Hold the outer ring of a crossed-roller bearing, 130 mm across, in the casing of a robot's forearm joint, and close the oil bath in front of it. Measured forward from the ring's front face, the casing's mounting face lies at −0.2 mm, in a round recess 152 mm wide that opens at 14 mm; a 130 × 1.5 mm O-ring lies round the ring in a 134 mm step, the spindle turns inside with a 100 mm seal track, and the forearm's turning face follows at 18 mm. The bearing may be tilted by up to 1,030 N m, and the seal to be housed is 100 × 114 × 8 mm.

The retainer has to press on the bearing and not on the casing, so its back is one flat face. It touches the ring between 120 and 130 mm diameter and stands 0.2 mm off the casing, which makes sure that the screws clamp the ring.

I turn it from 6061-T6. Nothing runs on it, and aluminium keeps the joint light. At 151.9 mm it drops into the recess, and at 14 mm thick it ends flush, 4 mm clear of the forearm.

The lip seal is pressed in from behind against a 3 mm lip with a 104 mm bore.

Twelve M4 screws on a 141 mm circle fit between O-ring and rim. Taking all the tilt as pull on them gives 4 × 1,030/(12 × 0.141) = 2.4 kN each, well within a class 12.9 screw's preload. Their heads are sunk 6 mm deep, so nothing stands out toward the forearm.

CAD program (FreeCAD, mm):

```python
"""J4 retainer. z points forward along the joint's axis; the bearing ring's front face, from which the brief measures, lies at z = 198."""

import math
import FreeCAD as App
import Part
from FreeCAD import Vector

LEAD_IN = 0.5
NIP = 0.2  # a clamp ring bears on its bearing's outer ring, and stands this far off the casting
CLEARANCE = {3: 3.4, 4: 4.5, 5: 5.5, 6: 6.6, 8: 9, 10: 11, 12: 13.5, 16: 18}
CAP_HEAD = {3: (5.5, 2.5), 4: (7, 3), 5: (8.5, 4), 6: (10, 5), 8: (13, 6), 10: (16, 8), 12: (18, 10), 16: (24, 14)}  # ISO 4762: head, key


def polar(r, degrees, at=(0, 0)):
    return at[0] + r * math.cos(math.radians(degrees)), at[1] + r * math.sin(math.radians(degrees))


def bolt_circle(d, count, start=0, at=(0, 0)):
    return tuple(polar(d / 2, start + 360 * k / count, at) for k in range(count))


def sunk(size, spots, seat, joint, top):
    """A set of like screws: the heads bear at the level seat, the tapped piece begins at joint."""
    tools = []
    for x, y in spots:
        tools.append(Part.makeCylinder((CAP_HEAD[size][0] + 1) / 2, top - seat, Vector(x, y, seat)))
        tools.append(Part.makeCylinder(CLEARANCE[size] / 2, top - joint, Vector(x, y, joint)))
    return tools


GEARBOX_X = (76, 212)
J4_BEARING = (90, 130, 16)
J4_BEARING_X = 182
J4_FRONT_SEAL = (100, 114, 8)
J4_RETAINER_D = 152
J4_CLAMP_X = J4_BEARING_X + J4_BEARING[2]


def broken(profile):
    """A half section (diameter, level, chamfer) as points in the XZ plane, with its chamfers cut."""
    points, tips = [], [Vector(p[0] / 2, 0, p[1]) for p in profile]
    for before, tip, after, p in zip([tips[-1]] + tips, tips, tips[1:] + [tips[0]], profile):
        if len(p) > 2:
            points += [tip + (other - tip).normalize() * p[2] for other in (before, after)]
        else:
            points.append(tip)
    return points


def turned(profile):
    points = broken(profile)
    face = Part.Face(Part.makePolygon(points + [points[0]]))
    return face.revolve(Vector(0, 0, 0), Vector(0, 0, 1), 360)


C = LEAD_IN
J4_RETAINER = ((120, J4_CLAMP_X), (J4_RETAINER_D - 0.1, J4_CLAMP_X, C), (J4_RETAINER_D - 0.1, GEARBOX_X[1], C),
               (104, GEARBOX_X[1], C),
               (104, GEARBOX_X[1] - 3), (J4_FRONT_SEAL[1], GEARBOX_X[1] - 3), (J4_FRONT_SEAL[1], J4_CLAMP_X + 1.5, C),
               (120, J4_CLAMP_X + 1.5))
J4_RETAINER_CUTS = sunk(4, bolt_circle(141, 12, 15), 206, J4_CLAMP_X - NIP, GEARBOX_X[1])

result = turned(J4_RETAINER).cut(J4_RETAINER_CUTS).removeSplitter()
Part.show(result)
```
